A battery case, 130 × 440 × 640 mm, needs a floor with both long sides; four cartridges slide out over its front edge on strips 4.5 mm high. From the centre of the front opening (x to the floor, y back, z across), a cover begins at x −47.8; the sides take flush M4 screws at x −26/42.5, y 34/275/516, at x −14.5/45.5, y 603, and x −32.5/47, y 631.5, flush 3.2 mm rivets at x 57.5, y 31/211/391/571, and M4 ear screws at x −32.5/38, y 67; the floor takes rivets at z ±16.4/±100, y 26/200/380/560, z 0/±150, y 590.4, and z 0, y 10, and an M5 stud at z −120, y 618.7. In front, beyond the bays' ends at z ±206.7, a plate's M4 screws at x −16/21.5, z ±212.3 pull with 2,100 N at worst, with a rivet between each pair; indoors, 4,000 a year.

One U of 1.2 mm HC420LA gives floor and sides without a corner joint. It is turret punched, braked and powder coated, with the countersinks and the earth point masked.

The floor's front edge is turned up by 4.5 mm, level with the strips, so that a cartridge does not drop or catch there. Each side has a tab 61.5 mm wide, turned in to z 207, just clear of the bays. It takes two plate screws and the rivet between them. Reliefs of 1.6 mm free the tabs' ends for bending.

The tabs are the weak point. Each carries 1,050 N on a 7.1 mm arm, from the screws to the middle of the wall: 7,455 / (61.5 × 1.2² / 6) = 505 MPa at the bend if nothing else stiffens it. DC01 yields at 280 MPa at most, and a flat section folds at 1.5 times its yield, here 420 MPa, so a tab of DC01 would be at least 20% overloaded and could fold open in the worst case. I therefore chose HC420LA, which at the same 1.2 mm folds only at 1.5 × 420 = 630 MPa. It can be too hard for a plain steel clinch stud, so the M5 stud is the kind made for stainless sheet, which takes the same 5 mm hole. The tab's skin may still yield in the worst case. I accept that to keep one gauge.

Flush holes have 120° cones. For the M4 head, 8 mm over a 5 mm hole, the cone is 0.87 mm deep and stays within the sheet.

CAD program (FreeCAD, mm):

```python
"""Chassis."""

import math

import FreeCAD as App
import Part
from FreeCAD import Vector

WIDTH, HEIGHT, DEPTH = 130, 440, 640
T, BEND_R = 1.2, 1.2  # the case's sheet, here HC420LA for the front tabs' sake
BEND = T + BEND_R
OUT_X, OUT_Z = WIDTH / 2, HEIGHT / 2
IN_X, IN_Z = OUT_X - T, OUT_Z - T
SEAM_X = -47.5
RELIEF = 1.6
TAB_X = (-28, 33.5)  # the chassis' front tabs
WALL_XS, WALL_Y, EAR_XS, EAR_Y = (-26, 42.5), 34, (-32.5, 38), 67  # the four screws of a rack ear
SCREW_CLEAR = 4.5
RIVET_HOLE = 3.4
SCREW_SINK, RIVET_SINK = (5, 8, 120), (RIVET_HOLE, 6.2, 120)  # countersinks: hole, mouth and cone
STUD = 5  # hole for a self-clinching M5 stud of the kind for stainless sheet
DIVIDER_T = 1.5
DUCT, BAY = 9.2, 98
SHELF = DUCT + BAY + DIVIDER_T
BAY_END = SHELF + BAY
STOP_Y = 581.4
STOP_FLANGE = 31
POST_Z = 212.3
MOUTH_PLAY = 0.3
SLIDE = (560, 10, 4.5)
TRAY_X = IN_X - SLIDE[2]
REAR_FLANGE = 15
BOND_Y = (STOP_Y + STOP_FLANGE + DEPTH - REAR_FLANGE) / 2  # the floor's earth stud, between the flanges of the stop wall and the rear panel
SIDES = (1, -1)

# On the walls: x, y
WALL_SCREWS = [(x, WALL_Y + 241 * i) for i in range(3) for x in WALL_XS]
WALL_RIVETS = [(57.5, 31 + 180 * i) for i in range(4)]
EAR_HOLES = [(x, EAR_Y) for x in EAR_XS]
STOP_SCREWS = [(-14.5, 603), (45.5, 603)]
REAR_SCREWS = [(x, 631.5) for x in (-32.5, 47)]
# On the floor: y, z
SHELF_SCREW_Z = 100
FLANGE_HOLE, FLANGE_RIVET_YS = SHELF - SHELF_SCREW_Z, (26, 200, 380, 560)
FLANGE_ZS = [s * z for s in SIDES for z in (SHELF_SCREW_Z, DUCT - DIVIDER_T + FLANGE_HOLE)]
DIVIDER_RIVETS = [(y, z) for z in FLANGE_ZS for y in FLANGE_RIVET_YS]
STOP_RIVETS = [(STOP_Y + 9, z) for z in (-150, 0, 150)]
POST_RIVETS = [(10, 0)]
EARTH_STUD = (BOND_Y, -120)
# On the front tabs: x, z
TAB_RIVETS = [(0, s * POST_Z) for s in SIDES]
PLATE_SCREWS = [(x, s * POST_Z) for s in SIDES for x in (TAB_X[0] + 12, TAB_X[1] - 12)]


def slab(xs, ys, zs):
    size = [max(v) - min(v) for v in (xs, ys, zs)]
    return Part.makeBox(*size, Vector(min(xs), min(ys), min(zs)))


def rounded(block, corners, radius):
    """Block with some edges filleted, each given by the signs of its direction from the centre."""
    edges = []
    for edge in block.Edges:
        offset = edge.CenterOfMass - block.CenterOfMass
        if tuple((c > 0.01) - (c < -0.01) for c in offset) in corners:
            edges.append(edge)
    return block.makeFillet(radius, edges)


def bent(outer, inner, corners):
    """Sheet left between two blocks, bent round the selected edges."""
    return rounded(outer, corners, BEND).cut(rounded(inner, corners, BEND_R))


def drill(point, direction, diameter, depth=3 * T):
    return Part.makeCylinder(diameter / 2, depth, point, direction)


def sink(point, direction, diameter, mouth, angle):
    height = mouth / 2 / math.tan(math.radians(angle / 2))
    cone = Part.makeCone(mouth / 2, 0, height, point, direction)
    return drill(point, direction, diameter, 2 * T).fuse(cone)


lip = OUT_Z - 2 * BEND
chassis = bent(
    slab((SEAM_X, OUT_X), (0, DEPTH), (-OUT_Z, OUT_Z)),
    slab((SEAM_X, IN_X), (0, DEPTH), (-IN_Z, IN_Z)),
    [(1, 0, 1), (1, 0, -1)],
)

# The floor's front edge is turned up, level with the slide strips
chassis = chassis.cut(slab((IN_X, OUT_X), (0, BEND), (-lip, lip))).fuse(
    bent(
        slab((TRAY_X, OUT_X), (0, 10), (-lip, lip)),
        slab((TRAY_X, IN_X), (T, 10), (-lip, lip)),
        [(1, -1, 0)],
    )
)

for s in SIDES:
    tab_end = s * (BAY_END + MOUTH_PLAY)
    tab = bent(
        slab(TAB_X, (0, 10), (tab_end, s * OUT_Z)),
        slab(TAB_X, (T, 10), (tab_end, s * IN_Z)),
        [(0, -1, s)],
    )
    chassis = chassis.cut(slab((OUT_X - 2 * BEND, OUT_X), (0, BEND + T), (s * lip, s * OUT_Z)))
    chassis = chassis.cut(
        slab((TAB_X[0] - RELIEF, TAB_X[1] + RELIEF), (0, BEND + T), (s * IN_Z, s * OUT_Z))
    )
    chassis = chassis.fuse(tab)
chassis = chassis.removeSplitter()

holes = []

# Holes in the two walls
for s in SIDES:
    inward = Vector(0, 0, -s)
    for x, y in WALL_SCREWS + STOP_SCREWS + REAR_SCREWS:
        holes.append(sink(Vector(x, y, s * OUT_Z), inward, *SCREW_SINK))
    for x, y in WALL_RIVETS:
        holes.append(sink(Vector(x, y, s * OUT_Z), inward, *RIVET_SINK))
    for x, y in EAR_HOLES:
        holes.append(drill(Vector(x, y, s * OUT_Z), inward, SCREW_CLEAR))

# Holes in the floor and the front tabs
inward = Vector(-1, 0, 0)
for y, z in DIVIDER_RIVETS + STOP_RIVETS + POST_RIVETS:
    holes.append(sink(Vector(OUT_X, y, z), inward, *RIVET_SINK))
holes.append(drill(Vector(OUT_X, *EARTH_STUD), inward, STUD))

inward = Vector(0, 1, 0)
for x, z in TAB_RIVETS:
    holes.append(sink(Vector(x, 0, z), inward, *RIVET_SINK))
for x, z in PLATE_SCREWS:
    holes.append(drill(Vector(x, 0, z), inward, SCREW_CLEAR))

result = chassis.cut(holes)
Part.show(result)
```
